- First segment of a robotic finger, between two parallel hinges 40 mm apart. Two in each hand, 200 a year.
- Datum: near hinge axis; y along the finger, z to the palm side.
- Near neighbour: a tongue 5 mm wide, 5.5 mm radius, 2.3 mm hole, with a stop face at y = -4.6, z = -6 to -8. This joint bends 90 degrees.
- Far neighbour: a fork 14 mm wide with a 5.6 mm slot and a heel that ends 4.5 mm behind its hinge, z = -6 to -8. It bends 90 degrees too.
- M2 screws and lock nuts serve as hinge pins.
- Two 0.8 mm lines run along it at x = ±5; 74 N together, stalled. The near joint should bend first.
- Silicone rings on the back open the joints: two at x = ±4 over the near hinge, one in the middle over the far one. At straight the two pull with 1.1 N each and the one with 3.2 N, 8.8 mm behind the axes.
- A pad is strapped round the bone. Its spine starts at y = 12, z = 4.8, and a 5 x 1 mm rubber band runs beneath it and on over the far hinge.

The bone is squeezed by the lines and must hinge cleanly at both ends. It is ABS, filament printed on its palm side: fork and tongue run along the layers, and their running faces stand upright.

The bone is 14 mm wide. The fork's slot is 5.6 mm for the 5 mm tongue, and the far end repeats that tongue, but cut flat at z = 3.6 on the palm side, where the rubber band passes. At stall the screw bears on it with about 74 / (2 x 4.4) = 8 MPa. A pocket in one cheek holds the nut, so only a screwdriver is needed.

A heel across the back of the fork meets the neighbour's stop face at straight; an anvil at the far end does the same for the next bone.

The lines run in 1.6 mm slits under a roof that slopes from 6.8 to 4.6 mm above the axis. They pass the near hinge at 6.9 mm and the far one at 5.1 mm, and the far ring pulls harder than the near two together. So the near joint leaves its stop at 2 x 1.1 x 8.8 / 6.9 = 2.8 N of line, the far one only at 3.2 x 8.8 / 5.1 = 5.5 N: the near one bends first. A 6 mm groove takes the rubber band. Posts with 5.2 mm heads keep the rings on. The strap needs no holes, so there are none.

The model, in build123d:

```python
"""Long first bone."""

from functools import cache
from build123d import *

FIT = 0.3  # play of printed running and sliding fits
LEAD_IN = 0.5
LONG_FIRST = 40
BONE_W, BONE_BACK, BONE_FRONT, BONE_BEVEL = 14, 6, 8.2, 1.6
KNUCKLE_R, TONGUE_W, SLOT_W, SHOULDER = 5.5, 5, 5.6, 8
HEEL_L, BRIDGE_L, BRIDGE_T, HEEL_R = 4.5, 5, 2, 1  # the heel butts on the anvil of the tongue: the joint stops at straight
ANVIL_GAP = 0.1
LAND_SETBACK = 1.5
GROOVE_W, GROOVE_FLOOR = 6, 3.6
FIRST_LUG_FROM = 8.5
LINE_X = 5
LUG_W, LUG_FLOOR, LUG_ROOF, LUG_ROOF_R = 1.6, 3, (6.8, 4.6), 2
HOOK_BEFORE, HOOK_AFTER, HOOK_PAIR_X = 12.5, 2.5, 4  # posts of the return bands
HOOK_D, HOOK_HEAD_D, HOOK_NECK, HOOK_H = 3.6, 5.2, 1.8, 3.4
SPINE_FROM = 12
SIDE_SCREW_Z = -2
CLEAR_M2 = 2.3
PILOT_22 = 1.75
HEAD_ROOM_M2 = 4.6
NUT_ROOM_M2 = 4.2
HINGE_SEATS = (BONE_W / 2, 5.4)  # of a hinge screw's head and of its nut, from the middle of the bone
BRIDGE_BACK = BONE_BACK + BRIDGE_T


@cache
def hook():
    """A post on the back of a segment, with a mushroom head that keeps the return band on."""
    neck, head = HOOK_D / 2, HOOK_HEAD_D / 2
    with BuildPart() as part:
        with BuildSketch(Plane.XZ):
            Polygon((0, -BRIDGE_BACK), (0, -BRIDGE_BACK - HOOK_H), (head, -BRIDGE_BACK - HOOK_H), (head, -BRIDGE_BACK - HOOK_NECK - head + neck),
                    (neck, -BRIDGE_BACK - HOOK_NECK), (neck, -BRIDGE_BACK), align=None)
        revolve(axis=Axis.Z)
    return part.part


@cache
def tongue(reach):
    """It ends round the hinge at the origin; the heel of the next segment clears the land on its back and stops on the anvil behind it."""
    face, land = -HEEL_L - ANVIL_GAP, FIT - BONE_BACK
    with BuildPart() as part:
        with BuildSketch(Plane.YZ):
            Circle(KNUCKLE_R)
            Polygon((-reach, -BONE_BACK), (face, -BONE_BACK), (face, land), (-LAND_SETBACK, land), (0, -KNUCKLE_R + 1), (0, KNUCKLE_R), (-reach, KNUCKLE_R), align=None)
            Circle(CLEAR_M2 / 2, mode=Mode.SUBTRACT)
        extrude(amount=TONGUE_W / 2, both=True)
        chamfer([e for e in part.edges().filter_by(GeomType.CIRCLE) if e.radius < KNUCKLE_R / 2], FIT)
        with BuildSketch(Plane.YZ) as anvil:
            with Locations((face, -BONE_BACK)):
                Rectangle(HOOK_BEFORE + HOOK_HEAD_D / 2 + face, BRIDGE_T, align=Align.MAX)
            fillet(anvil.vertices().group_by(Axis.X)[-1].sort_by(Axis.Y)[0], HEEL_R)  # the return band rides over this edge
        extrude(amount=BONE_W / 2, both=True)
    return part.part


@cache
def heel():
    """The back of a fork: it bridges the slot."""
    with BuildPart() as part:
        with BuildSketch(Plane.YZ):
            with Locations((-HEEL_L, -BRIDGE_BACK)):
                Rectangle(HEEL_L + BRIDGE_L, BRIDGE_BACK - 3, align=(Align.MIN, Align.MIN))
        extrude(amount=BONE_W / 2, both=True)
        fillet(part.edges().filter_by(Axis.X).group_by(Axis.Z)[0], HEEL_R)
    return part.part


def bone_section(play):
    half, front = BONE_W / 2 + play, BONE_FRONT
    with BuildSketch(Plane.XZ) as section:
        Polygon((-half, -20), (half, -20), (half, front - BONE_BEVEL + play), (half - BONE_BEVEL - play, front + play), (-half + BONE_BEVEL + play, front + play),
                (-half, front - BONE_BEVEL + play), align=None)
    return section.sketch


def tendon_slits(end, roof):
    """Two slits in the palm side of a segment, from before its hinge to y = end; the tendon runs under the roof that bridges each."""
    with BuildPart() as slits:
        with BuildSketch(Plane.YZ.offset(-LINE_X), Plane.YZ.offset(LINE_X)) as way:
            with Locations((end, LUG_FLOOR)):
                Rectangle(end + SHOULDER, BONE_W, align=(Align.MAX, Align.MIN))
            fillet(way.vertices().group_by(Axis.X)[-1].sort_by(Axis.Y)[0], LUG_ROOF_R)
            add(roof, mode=Mode.SUBTRACT)
        extrude(amount=LUG_W / 2, both=True)
    return slits.part


@cache
def screw_and_nut_room(head_x, nut_x):
    """Along x: room for an M2 head on the left of a segment, and a hexagon that holds the nut on its right."""
    with BuildPart() as room:
        with BuildSketch(Plane.YZ.offset(-head_x)):
            Circle(HEAD_ROOM_M2 / 2)
        extrude(amount=-BONE_W / 2)
        with BuildSketch(Plane.YZ.offset(nut_x)):
            RegularPolygon(NUT_ROOM_M2 / 2, 6, major_radius=False)
        extrude(amount=BONE_W / 2)
    return room.part


length = LONG_FIRST
lug_from = FIRST_LUG_FROM
hooks = (-HOOK_PAIR_X, HOOK_PAIR_X)
pilots = ()

end = length - SHOULDER
with BuildSketch() as roof:
    Polygon((lug_from + LEAD_IN, LUG_ROOF[0]), (end, LUG_ROOF[1]), (end, BONE_W), (lug_from + LEAD_IN, BONE_W), align=None)
    fillet(roof.vertices().sort_by(Axis.Y)[:2], LUG_ROOF_R)
with BuildPart() as part:
    with BuildSketch(Plane.YZ):
        Circle(KNUCKLE_R)
        Polygon((0, -BONE_BACK), (end, -BONE_BACK), (end, BONE_FRONT), (lug_from + 1, BONE_FRONT), (lug_from, KNUCKLE_R), (0, KNUCKLE_R), align=None)
    extrude(amount=BONE_W / 2, both=True)
    extrude(bone_section(0), amount=length, both=True, mode=Mode.INTERSECT)
    add(heel())
    with BuildSketch(Plane.YZ):  # slot for the tongue before it
        Polygon((-SHOULDER, -BONE_BACK), (SHOULDER, -BONE_BACK), (SHOULDER + FIT, -2), (SPINE_FROM, GROOVE_FLOOR), (SPINE_FROM, BONE_FRONT), (-SHOULDER, BONE_FRONT), align=None)
    extrude(amount=SLOT_W / 2, both=True, mode=Mode.SUBTRACT)
    with Locations((0, length)):
        add(tongue(SHOULDER))
    with Locations((0, KNUCKLE_R, GROOVE_FLOOR)):  # groove for the pad's spine and grip band
        Box(GROOVE_W, length, BONE_FRONT, align=(Align.CENTER, Align.MIN, Align.MIN), mode=Mode.SUBTRACT)
    add(screw_and_nut_room(*HINGE_SEATS), mode=Mode.SUBTRACT)
    with Locations(*[(x, HOOK_AFTER) for x in hooks], (0, length - HOOK_BEFORE)):
        add(hook())
    add(tendon_slits(length, roof.sketch), mode=Mode.SUBTRACT)
    with BuildSketch(Plane.YZ):
        Circle(CLEAR_M2 / 2)
        for y in pilots:
            with Locations((y, SIDE_SCREW_Z)):
                Circle(PILOT_22 / 2)
    extrude(amount=BONE_W, both=True, mode=Mode.SUBTRACT)

result = part.part
```
